An upright M3 screw raises and lowers a door roller's arm through this part, which is the screw's nut and must hinge as the arm tilts. The hinge axis is the datum: two 2.5 mm holes lie on it in steel cheeks 0.6 mm thick, with inner faces 6.8 mm apart on the dimples round the holes, 8.8 mm apart beyond 3.9 mm from the axis, and 10 mm allowed overall; one cheek is folded shut once the part is in; the screw's axis is 11.2 mm behind, a fixed wall is 18.2 mm behind, and a spring passes 1.5 mm in front. The arm loads the hinge with 36 N, at worst 137 N. The part must stay at whatever angle a user sets by hand, and guide in the screw's 2 mm point; it works outdoors, and 300,000 are needed a year.

Bending decides the material. With 137 N at the hinge, a plate 7.5 mm wide and 1.5 mm thick sees 137 × 9.6 / 2.81 = 470 MPa just ahead of the screw hole. Mild steel would bend, so I blank it from C45, harden and temper it to about 30 HRC, and zinc plate it.

The 1.5 mm thickness also gives the M3 thread 2.8 pitches, after a shallow countersink of 3.2 mm on the entry side that leads the screw in.

The lugs are 1.8 mm wide, 2.34 mm across their corners, so they turn in the 2.5 mm holes and clear the spring by 0.3 mm. They span 9.6 mm, inside the limit. Behind them the shoulders are 6.88 mm wide and spring each cheek out by 0.04 mm; that light drag holds the angle. The plate is 18 mm long from the hinge and stops 0.2 mm short of the wall.

The model, in FreeCAD:

```python
"""Pivot tab, stood on end: the hinge axis is Y, +Z points behind it, and the face at -X is on top in the door."""

import FreeCAD as App
import Part
from FreeCAD import Vector

SHEET = 0.6
WIDTH = 10
DIMPLE_DEPTH = 1
TAB_T = 1.5
TAB_W = 7.5
TAB_LENGTH = 18
TAB_R = 0.3
SHOULDER_LENGTH, TAPER_TO, TAB_HOLE_AT = 2.5, 6, 11.2
LUG_W, LUG_SPAN = 1.8, 9.6
MOUTH_D = 3.2  # countersink on the face that the screw enters
PINCH = 0.04  # each shoulder springs its cheek out by this much, so the tab stays where it is put
THREAD_D = 3
GAP = WIDTH - 2 * (SHEET + DIMPLE_DEPTH)
SHOULDER = GAP / 2 + PINCH
TAB_SIDE = [(LUG_SPAN / 2, -LUG_W / 2), (LUG_SPAN / 2, LUG_W / 2), (SHOULDER, LUG_W / 2),
            (SHOULDER, SHOULDER_LENGTH), (TAB_W / 2, TAPER_TO), (TAB_W / 2, TAB_LENGTH)]
TAB_OUTLINE = TAB_SIDE + [(-x, y) for x, y in TAB_SIDE[::-1]]

points = [Vector(-TAB_T / 2, x, y) for x, y in TAB_OUTLINE]
tab = Part.Face(Part.makePolygon(points + points[:1])).extrude(Vector(TAB_T, 0, 0))

# round the corners of the lugs and of the far end; the slight bend at TAPER_TO stays sharp
corners = []
for edge in tab.Edges:
    c = edge.CenterOfMass
    if abs(c.x) < 0.01 and abs(c.y) > TAB_W / 2 - 0.01 and abs(c.z - TAPER_TO) > 0.01:
        corners.append(edge)
tab = tab.makeFillet(TAB_R, corners)

hole_at = Vector(-TAB_T / 2, 0, TAB_HOLE_AT)
hole = Part.makeCylinder(THREAD_D / 2, TAB_T + 1, hole_at - Vector(0.5, 0, 0), Vector(1, 0, 0))
mouth = Part.makeCone(MOUTH_D / 2, 0, MOUTH_D / 2, hole_at, Vector(1, 0, 0))  # 90 degrees
tab = tab.cut(hole).cut(mouth)

result = tab
Part.show(result)
```
